The motor of a spraying drone stands on a clamp round its arm tube. This is the clamp's lower half.

- Datum: where the motor's axis crosses the tube's; x along the tube, y across, z up (mm).
- Tube: carbon fibre, 45 outside, wall 2, with 5.2 holes underneath at x ±17 and a 16 hole at x = 0.
- Upper half: 52 long, its flat ears end at z = +0.75. M4 threads at x ±16, y ±30.3.
- A plastic housing encloses the clamp; the inside of its floor is at z = −33. M5 screws come up through it at x ±17 and must enter the tube's holes to fix its position.
- A hose and a lead drop through the middle.
- The rotor lifts 147 N in hover, 441 N at worst, and turns against 12 N m.
- Outdoors, wet. 4000 a year.

Lift pulls the motor away from the tube, so this half carries it: 441 N over four screws is 110 N each, small beside their preload. The profile is constant along the tube. I extrude it in 6061-T6, saw it to the upper half's 52 mm, drill it in a jig and then anodise it, since bare aluminium would corrode against the wet carbon tube.

A half ring 2.5 mm thick bears on the tube. Its ears are 4 mm thick and stop at z = −0.75 mm, which leaves a 1.5 mm gap, so that the screws clamp the tube and not the ears. The ears reach y ±35 mm to give the screw heads a seat.

The preload also bends the half ring where the ears join it, on a lever of 30.3 − 23.75 = 6.55 mm. The M4 screws must therefore be tightened to 0.7 N m only. That gives about 875 N each, eight times the 110 N of lift. Without counting the tube's support, the two screws on a side then stress the ring's 52 × 2.5² / 6 = 54 mm³ to 2 × 875 × 6.55 / 54 = 212 MPa, under the 240 MPa at which 6061-T6 yields. An M4's usual 2 N m or more would bend the ears toward each other for good.

The ring alone is too thin for the M5 threads. A foot 21 mm wide therefore runs down to z = −32.7 mm, just above the housing's floor, and gives about 10 mm of thread below the tube. The same foot surrounds the 16 mm passage for hose and lead, with 2.5 mm left on each side.

The model, in build123d:

```python
"""Mount cap."""

import math
from collections import namedtuple
from build123d import *

Z = Vector(0, 0, 1)
SIDES = (1, -1)  # left, right
Bore = namedtuple("Bore", "at along d depth kind lead", defaults=["drill", 0])  # kind: drill, tap, fine tap or ream; lead: the chamfer at its mouth
CLEAR = {3: 3.4, 4: 4.5, 5: 5.5, 6: 6.6}
TUBE_D = 45
MOUNT_L = 52
MOUNT_RING = 2.5
MOUNT_EAR = (35, 7, 4)
MOUNT_GAP = 1.5
CLAMP_SCREW = (16, 30.3)
CAP_FOOT, CAP_FOOT_W, LOCATING_X, DROP_D = -32.7, 21, 17, 16


def tan(degrees):
    return math.tan(math.radians(degrees))


def rod(at, along, d, length, draft=0):
    """A round bar from a point; with draft it narrows as it goes."""
    plane = Plane(origin=at, z_dir=along)
    return Solid.make_cone(d / 2, d / 2 - length * tan(draft), length, plane) if draft else Solid.make_cylinder(d / 2, length, plane)


def cut(*solids):
    add(list(solids), mode=Mode.SUBTRACT)


def countersink(at, along, d, lead):
    return rod(at, along, d + 2 * lead, lead + 0.25, 45)


def drill(bores):
    """Takes holes out of the piece in hand. Threads are drawn at their major diameter."""
    tools = [rod(Vector(b.at) - Vector(b.along) * 0.6, b.along, b.d, b.depth + 0.6) for b in bores]
    cut(*tools)
    if sinks := [countersink(b.at, b.along, b.d, b.lead) for b in bores if b.lead]:
        cut(*sinks)


def both_sides(half):
    """An outline from its left half."""
    return list(half) + [(-x, y) for x, y in reversed(half)]


def outline(points, radius=0, plane=Plane.XY):
    """A face through corner points, with rounded corners."""
    if sum(a[0] * b[1] - a[1] * b[0] for a, b in zip(points, points[1:] + points[:1])) < 0:
        points = points[::-1]
    face = Face(Wire.make_polygon([Vector(*p) for p in points]))
    return plane * (face.fillet_2d(radius, face.vertices()) if radius else face)


def square(size):
    return [(a * size[0], b * size[1]) for a in SIDES for b in SIDES]


def cap_section():
    reach, _, ear = MOUNT_EAR
    gap = MOUNT_GAP / 2
    with BuildSketch() as section:
        Circle(TUBE_D / 2 + MOUNT_RING)
        add(outline(both_sides([(reach, -gap), (reach, -gap - ear), (CAP_FOOT_W / 2, -gap - ear), (CAP_FOOT_W / 2, CAP_FOOT)]), 0.6))
        Circle(TUBE_D / 2, mode=Mode.SUBTRACT)
        with Locations((0, -gap)):
            Rectangle(120, 40, align=(Align.CENTER, Align.MIN), mode=Mode.SUBTRACT)
    return section.sketch


def cap_bores():
    clamps = [Bore((x, y, -MOUNT_GAP / 2), -Z, CLEAR[4], MOUNT_EAR[2] + 1) for x, y in square(CLAMP_SCREW)]
    return clamps + [Bore((0, 0, CAP_FOOT), Z, DROP_D, 13)] + [Bore((s * LOCATING_X, 0, CAP_FOOT), Z, 5, 12, "tap") for s in SIDES]


with BuildPart() as cap:
    extrude(Plane.YZ * cap_section(), amount=MOUNT_L / 2, both=True)
    drill(cap_bores())

result = cap.part
```
